This upright plate closes one end of a knee coil frame and carries its hinges. Positions are in mm from the ring axis (sideways, down).

- Base plate: top 187.3 down, 203.2 wide; M5 screws from below at 0 and ±69.85.
- Side walls: M5 threads at (±96.8, 155.6).
- Inside, a lower rail, radii 123.2 to 152.4: M5 threads at radius 127, 15° and 45° from the bottom, and radius 148.6, 37.5°, both sides.
- Inside, stop blocks: M5 threads at (±102.9, 125.7) and (±101.6, 141.0).
- Outside, a bracket: M8 threads at (±31.75, 142.2), behind the lower rail.
- Hinge pins, 12.6 diameter: (±130.2, 101.6), 685 N outwards each.
- Leg trough, outside radius 120.65: M4 screws enter at (±56.4, 106.7), 5.7 from the outer face, leaning 30° from upright.
- Non-magnetic; 10 a year.

Nearly everything in the frame meets here, so I want one flat piece, with most of its holes drilled from one side. It is acetal plate, faced to 9.525 mm and milled. A hinge pin then bears with 685 / (12.6 x 9.525) = 5.7 MPa.

The foot is as wide as the base, 203.2 mm. Above the walls the plate widens at a slope to 304.8 mm, which leaves 12.6 mm of material between the slope and the hinge hole. The top is hollowed to 120.65 mm radius, so the trough lies directly on it.

Twelve M5 screws are countersunk from outside. The two M8 screws go the other way, into the bracket, and their heads are sunk deeper because the lower rail covers them. The threads for the base and trough screws are drilled into the edges, 16 mm deep. The trough's holes stay 1.8 mm from the inner face.

The model, in FreeCAD:

```python
"""End plate, lying on its inner face. The ring axis is Z, and Y points up, so places below the axis have a negative y."""

import FreeCAD as App
import Part
from FreeCAD import Vector
from math import cos, radians, sin, sqrt

IN = 25.4
PLATE = 0.375 * IN
CORNER_R = 0.25 * IN
M5_D, M5_CLEAR, M5_SINK = 5, 5.5, 10
M8_CLEAR, M8_DEEP_SINK = 8.4, 19.5  # sunk well below the face that a lower rail lies on
M4_D = 4
TAPPED = 16
AXIS = 7.75 * IN
BASE_W = 8 * IN
WALL_H = 1.5 * IN
WALL_X = (BASE_W - PLATE) / 2
END_SCREW_X = [-2.75 * IN, 0, 2.75 * IN]
BRACKET_SCREW_X = 1.25 * IN
BRACKET_SCREW_Z = 2.15 * IN
CRADLE_R = 4.75 * IN
PAD_T = 1
CRADLE_T, CRADLE_SCREW_A, CRADLE_EDGE = 2.5, 30, 5.7
THIGH_R = 4.25 * IN + 0.25  # leaves room for a thigh of 8.5 in
TROUGH_R = THIGH_R + PAD_T
DROP = CRADLE_R - CRADLE_T - TROUGH_R  # of the thigh's middle, below the ring axis
RING_RO = 6 * IN
HINGE_X = 5.125 * IN
HINGE_Y = -4 * IN
HINGE_D = 0.5 * IN
PLATE_TOP, PLATE_KNEE, PLATE_BEVEL, WALL_TOP = -2.25 * IN, -4.25 * IN, 0.25 * IN, PLATE + WALL_H - AXIS
RAIL_SCREWS = [(5 * IN, 15), (5 * IN, 45), (5.85 * IN, 37.5)]  # radius, angle from the bottom
STANDOFF_SCREWS = [(4.05 * IN, -4.95 * IN), (4 * IN, -5.55 * IN)]
WALL_END_SCREW = WALL_TOP - 0.25 * IN


def polar(r, angle):
    return r * cos(radians(angle)), r * sin(radians(angle))


def both(points):
    return [(side * x, y) for side in (-1, 1) for x, y in points]


def edges_at(shape, y):
    return [e for e in shape.Edges if abs(e.CenterOfMass.y - y) < 0.01]


def sunk_hole(start, direction, clear, sink):
    bore = Part.makeCylinder(clear / 2, 2 * PLATE, start, direction)
    return bore.fuse(Part.makeCone(sink / 2, 0, sink / 2, start, direction))  # 90 degrees


rail_points = both([polar(r, a - 90) for r, a in RAIL_SCREWS])
plate_holes = rail_points + both(STANDOFF_SCREWS + [(WALL_X, WALL_END_SCREW)])
bracket_holes = both([(BRACKET_SCREW_X, BRACKET_SCREW_Z - AXIS)])

x, foot = RING_RO, BASE_W / 2
half = [(foot, PLATE - AXIS), (foot, WALL_TOP), (x, PLATE_KNEE), (x, PLATE_TOP - PLATE_BEVEL),
        (x - PLATE_BEVEL, PLATE_TOP)]
outline = [Vector(px, py, 0) for px, py in half + [(-px, py) for px, py in reversed(half)]]
plate = Part.Face(Part.makePolygon(outline + outline[:1])).extrude(Vector(0, 0, PLATE))
plate = plate.makeFillet(2 * CORNER_R, edges_at(plate, PLATE_KNEE))
plate = plate.makeFillet(CORNER_R, edges_at(plate, WALL_TOP))  # the cutter's radius
plate = plate.cut(Part.makeCylinder(CRADLE_R, PLATE))

for px, py in plate_holes:
    plate = plate.cut(sunk_hole(Vector(px, py, PLATE), Vector(0, 0, -1), M5_CLEAR, M5_SINK))
for px, py in bracket_holes:
    plate = plate.cut(sunk_hole(Vector(px, py, 0), Vector(0, 0, 1), M8_CLEAR, M8_DEEP_SINK))
for px, py in both([(HINGE_X, HINGE_Y)]):
    plate = plate.cut(Part.makeCylinder(HINGE_D / 2, PLATE, Vector(px, py, 0)))
for px in END_SCREW_X:
    plate = plate.cut(Part.makeCylinder(M5_D / 2, TAPPED, Vector(px, PLATE - AXIS, PLATE / 2), Vector(0, 1, 0)))

# the screws of the trough, or cradle, stand square to its hollow face, and a little aslant in the end plate
aslant_x, aslant_y = polar(DROP, CRADLE_SCREW_A)
seat_r = sqrt(CRADLE_R**2 - aslant_y**2) - aslant_x
seat_tap = Part.makeCylinder(
    M4_D / 2, TAPPED + 1, Vector(0, 1 - DROP - seat_r, PLATE - CRADLE_EDGE), Vector(0, -1, 0)
)
for a in (-CRADLE_SCREW_A, CRADLE_SCREW_A):
    plate = plate.cut(seat_tap.rotated(Vector(0, -DROP, 0), Vector(0, 0, 1), a))

result = plate
Part.show(result)
```
